Three of these fingers hold round work in a small robot gripper. They wear, and a dealer replaces them.

- Each hangs from the flat underside of a jaw, 6.9 mm wide, with an M4 thread 7 mm deep.
- The jaws carry the fingers' axes from 11.8 to 16.3 mm off the gripper's axis.
- Work is 20 to 24 mm in diameter and must be gripped at least 20 mm below the jaws.
- Each finger presses with 50 N, at worst at its free end.
- With the gripper on the robot, tools reach the finger only from below.
- Dry indoor use. Three to a gripper, 900 a year.

A round pin suits any angle at which its thread stops, so the finger is turned. At 6 mm diameter the three close on 17.6 mm and open to 26.6 mm, which covers the work. At 10 mm they would open to only 22.6.

It is 24 mm long. With 50 N at the end, bending at the root is 50 × 24 / 21.2 = 57 MPa. The weak place is the 3 mm relief behind the M4 stud. While the shoulder is tight against the jaw, it carries the bending. If it worked loose, the neck alone would see about 480 MPa where it meets the thread, 25.5 mm from the tip. I therefore choose 420 and harden it, which also slows wear on the gripping side.

The stud is 6 mm long and does not reach the bottom of its thread. A 3 mm hexagon socket in the tip lets a key tighten or remove the finger from below.

The model, in build123d:

```python
"""Finger."""

from build123d import *

LEAD = 0.5  # chamfer on the end of the stud
FINGER_D = 6
FINGER_LENGTH = 24
FINGER_STUD, FINGER_RELIEF, FINGER_KEY = 6, 1.5, 3
DOWN = (Align.CENTER, Align.CENTER, Align.MAX)


def half_section(points, *balls):
    """Radius and height of a round piece's corners; balls are rows of (radius, height, diameter)."""
    with BuildSketch(Plane.XZ) as sketch:
        with BuildLine():
            Polyline(*points, close=True)
        make_face()
        for r, z, d in balls:
            with Locations((r, z)):
                Circle(d / 2)
    return sketch.sketch


def under(points, z):
    return [Pos(x, y, z) * Rot(180, 0, 0) for x, y in points]


def drilled(d, depth):
    Cylinder(d / 2, depth, align=DOWN, mode=Mode.SUBTRACT)


r = FINGER_D / 2
with BuildPart() as finger:
    revolve(half_section([(0, FINGER_STUD), (1.5, FINGER_STUD), (2, FINGER_STUD - LEAD), (2, FINGER_RELIEF), (1.5, FINGER_RELIEF), (1.5, 0),
                          (r, 0), (r, 0.3 - FINGER_LENGTH), (r - 0.3, -FINGER_LENGTH), (0, -FINGER_LENGTH)]), Axis.Z)
    with Locations(*under([(0, 0)], -FINGER_LENGTH)):  # key socket
        drilled(FINGER_KEY, FINGER_KEY + 2)
    with BuildSketch(Plane.XY.offset(-FINGER_LENGTH)):
        RegularPolygon(FINGER_KEY / 2, 6, major_radius=False)
    extrude(amount=FINGER_KEY, mode=Mode.SUBTRACT)

result = finger.part
```
